Electric toy units need a corner terminal that also serves as a brick stud. Heights are from the top of the circuit board. The board is 1.0 mm thick, with a 2.6 mm plated hole and a 3.5 mm pad to solder to. Once soldered, the terminal goes up from below through the plastic housing, whose bore narrows to 5.5 mm between 1.8 and 5.5 mm; there it must sit firmly. A spring clip grips a 4.8 mm cylinder between 6.4 and 9.9 mm and pulls sideways with up to 5 N. At 12.0 mm a card with a 5.2 mm hole rests on the terminal, and above that a brick plate needs a stud of 4.88 x 1.7 mm. Presses of 20 N come from above. It carries 0.55 A at most. Children touch it, so lead must stay under 100 ppm and it must not tarnish. Quantity: 80,000 a year, four to a kit.

Every face is round about one axis, so I turn the post from bar in one set-up. C260 brass, bought as bar certified under 90 ppm of lead, meets the limit, solders well and carries 0.55 A with ease. Nickel plating keeps it bright.

From the bottom, a 2.4 mm foot goes through the board. A 3.2 mm shoulder stands wholly on the 3.5 mm pad. Then comes a seat of 5.56 mm, 0.06 mm larger than the bore, which is pressed home and takes the clip's pull off the solder joint. Its lower edge is chamfered, and a 20° cone at its top leads it in.

Above the housing runs the 4.8 mm shank for the clip, up to 10.3 mm, then a short neck. A 5.4 mm collar ends at 12.0 mm. It is too large for the card's hole, so the card rests on it, yet it passes the 5.5 mm bore on the way up. The stud on top has a 0.3 mm chamfer, so plates start easily.

CAD program (build123d, mm):

```python
"""Terminal post."""

from math import radians, tan
from build123d import *

PLAY = 0.1  # of the collar in the housing's bore, on the diameter
BRICK_H = 9.6
STUD_D, STUD_H, STUD_EDGE = 4.88, 1.7, 0.2  # STUD_EDGE chamfers the foot; the stud's own chamfer is POST_EDGE
BLOCK_H = 2 * BRICK_H
BOARD_TOP = 7.2
BOSS_TOP = 12.7
POST_D, POST_COLLAR_D, POST_COLLAR_H = 4.8, 5.4, 0.8
POST_NECK_D, POST_NECK_H, POST_EDGE = 4.2, 0.9, 0.3
POST_BORE_D = POST_COLLAR_D + PLAY
POST_SEAT_D, POST_SEAT_ANGLE = POST_BORE_D + 0.06, 20.0
POST_SHOULDER_D, POST_SHOULDER_H = 3.2, 1.5  # stands wholly on the post's own pad
POST_FOOT_D = 2.4
POST_FOOT_L = 1.2
POST_H, POST_SHANK_Z = BLOCK_H - BOARD_TOP, BOSS_TOP - BOARD_TOP
POST_SEAT_TOP = POST_SHANK_Z - (POST_SEAT_D - POST_D) / 2 / tan(radians(POST_SEAT_ANGLE))
POST_PROFILE = [  # radius and height from the shoulder that stands on the board
    (POST_FOOT_D / 2 - STUD_EDGE, -POST_FOOT_L), (POST_FOOT_D / 2, STUD_EDGE - POST_FOOT_L), (POST_FOOT_D / 2, 0),
    (POST_SHOULDER_D / 2, 0), (POST_SHOULDER_D / 2, POST_SHOULDER_H),
    (POST_SEAT_D / 2 - POST_EDGE, POST_SHOULDER_H), (POST_SEAT_D / 2, POST_SHOULDER_H + POST_EDGE), (POST_SEAT_D / 2, POST_SEAT_TOP),
    (POST_D / 2, POST_SHANK_Z), (POST_D / 2, POST_H - POST_COLLAR_H - POST_NECK_H),
    (POST_NECK_D / 2, POST_H - POST_COLLAR_H - POST_NECK_H), (POST_NECK_D / 2, POST_H - POST_COLLAR_H),
    (POST_COLLAR_D / 2, POST_H - POST_COLLAR_H), (POST_COLLAR_D / 2, POST_H), (STUD_D / 2, POST_H),
    (STUD_D / 2, POST_H + STUD_H - POST_EDGE), (STUD_D / 2 - POST_EDGE, POST_H + STUD_H),
]

with BuildPart() as p:
    with BuildSketch(Plane.XZ):
        Polygon((0, -POST_FOOT_L), *POST_PROFILE, (0, POST_H + STUD_H), align=None)
    revolve(axis=Axis.Z)

result = p.part
```
